Light from a lamp at the back of a microscope has to turn upward at a half mirror, and this part holds lamp, mirror, analyser and objective changer in line on the flat top of the focus carriage. From that top and the vertical 16 mm beam, the lamp's axis is 21.5 mm up and its flange 22.5 mm behind, with a spigot 23.95 mm across and 6 mm long that has a groove centred 3 mm from the flange; the mirror, 24 x 23 x 1 mm, has its reflecting face at 45° through the crossing of both axes; an analyser slider of 24.9 x 3.9 mm passes sideways 1.5 mm up, with an M4 ball plunger in front and an M3 stop screw behind; and the changer's support rests 40 mm up. It enters through an opening 38.5 mm to the left, 26.5 mm to the right and 24 mm to front and back, bears a 10 N push 70 mm up, and is needed 1,000 times a year. Four M4 screws come up through the carriage, 18 mm to the left and 11 mm to the right of the beam's axis and 17 mm to its front and back; two M4 screws hold the changer's support, 19 mm to the left and 9 mm to front and back; and a 2 mm lid, fitted once the lamp is locked, closes the right side with two M3 screws 4.5 mm up and 17.5 mm to front and back.

Four neighbours must line up on two crossing axes, so I mill all their seats into one block of 6061. Black anodising keeps stray light down. At 50 x 45 mm it passes the opening with 1.5 mm to spare at the right, front and back.

The mirror lies in a sloping pocket cut from the right side. Its corners have a 4.2 mm radius for a long cutter, so it is 32 mm long to leave 23.6 mm of flat floor for the 23 mm glass. It ends 12 mm left of the beam, which locates the mirror's edge.

The analyser runs in a 25 x 4 mm slot. Lips 1.5 mm thick hold it from below.

The lamp's bore is 24 mm. Two cone-point screws enter 3.2 mm from the back face, 0.2 mm beyond the groove's middle, so they pull the flange home and still let the lamp be turned first.

A 10 N push sideways gives 10 x 70/29 = 24 N on a pair of the M4 base screws.

The model, in FreeCAD:

```python
"""Reflector block. The beam's axis is z, the carriage's top lies at z = 116, and the lamp is toward +y."""

import FreeCAD as App
import Part
from FreeCAD import Vector

UP, DOWN, RIGHT, LEFT, BACK, FRONT = Vector(0, 0, 1), Vector(0, 0, -1), Vector(1, 0, 0), Vector(-1, 0, 0), Vector(0, 1, 0), Vector(0, -1, 0)
PITCH = {3: 0.5, 4: 0.7}


def spots(xs, ys, zs, facing=UP):
    """Places on a grid, each with the direction pointing out of the work."""
    return [(Vector(x, y, z), facing) for x in xs for y in ys for z in zs]


def sunk(places, depth):
    return [(p - facing * depth, facing) for p, facing in places]


SHELF_Z = 116
CARRIAGE_T = 12
BLOCK_X, BLOCK_Y, BLOCK_TOP, LAMP_Z, BEAM = 25, 22.5, 156, 137.5, 16
BLOCK_SCREWS = spots((-18, 11), (-17, 17), [SHELF_Z - CARRIAGE_T], DOWN)
LID_SCREWS = spots([BLOCK_X + 2], (-17.5, 17.5), [120.5], RIGHT)
HALF_MIRROR = App.Placement(Vector(0, 0, LAMP_Z), App.Rotation(Vector(1, 0, 0), -45))
ANALYSER_Z = SHELF_Z + 1.5
ANALYSER_W = 25
ANALYSER_T = 4
CLICK_Z = ANALYSER_Z + ANALYSER_T / 2
CLICK_HOLE, ANALYSER_STOP = (Vector(0, -BLOCK_Y, CLICK_Z), FRONT), (Vector(0, BLOCK_Y, CLICK_Z), BACK)
WEDGE_SCREWS = spots([-19], (-9, 9), [BLOCK_TOP + 6])
LAMP = (Vector(0, BLOCK_Y, LAMP_Z), BACK)
SPIGOT_D, LAMP_LOCKS = 24, [(Vector(s * BLOCK_X, BLOCK_Y - 3.2, LAMP_Z), side) for s, side in ((1, RIGHT), (-1, LEFT))]


def block(x0, x1, y0, y1, z0, z1):
    return Part.makeBox(x1 - x0, y1 - y0, z1 - z0, Vector(x0, y0, z0))


def holes(shape, places, d, depth):
    return shape.cut([Part.makeCylinder(d / 2, depth, p, facing) for p, facing in sunk(places, depth)])


def tapped(shape, places, d, depth):
    """Blind threads, drilled two pitches deeper."""
    shape = holes(shape, places, d, depth)
    return holes(shape, places, d - PITCH[d], depth + 2 * PITCH[d])


body = block(-BLOCK_X, BLOCK_X, -BLOCK_Y, BLOCK_Y, SHELF_Z, BLOCK_TOP)
body = body.cut(Part.makeCylinder(BEAM / 2, BLOCK_TOP - SHELF_Z, Vector(0, 0, SHELF_Z)))
body = holes(body, [LAMP], SPIGOT_D, 6.5)
body = holes(body, [LAMP], BEAM, BLOCK_Y)

mirror_slot = block(-12, BLOCK_X, -16, 16, -1, 8)
long_edges = [e for e in mirror_slot.Edges if abs(e.tangentAt(e.FirstParameter).x) > 0.99]
mirror_slot = mirror_slot.makeFillet(4.2, long_edges)
body = body.cut(mirror_slot.transformed(HALF_MIRROR.toMatrix()))

body = body.cut(block(-30, 30, -9, 9, SHELF_Z, ANALYSER_Z))
body = body.cut(block(-30, 30, -ANALYSER_W / 2, ANALYSER_W / 2, ANALYSER_Z, ANALYSER_Z + ANALYSER_T))
body = tapped(body, sunk(BLOCK_SCREWS, CARRIAGE_T) + sunk(WEDGE_SCREWS, 6), 4, 9.1)
body = tapped(body, sunk(LID_SCREWS, 2), 3, 7)
body = holes(body, LAMP_LOCKS, 3, 14)
body = holes(body, [ANALYSER_STOP], 3, 11)
body = tapped(body, [CLICK_HOLE], 4, 9.9)

result = body.removeSplitter()
Part.show(result)
```
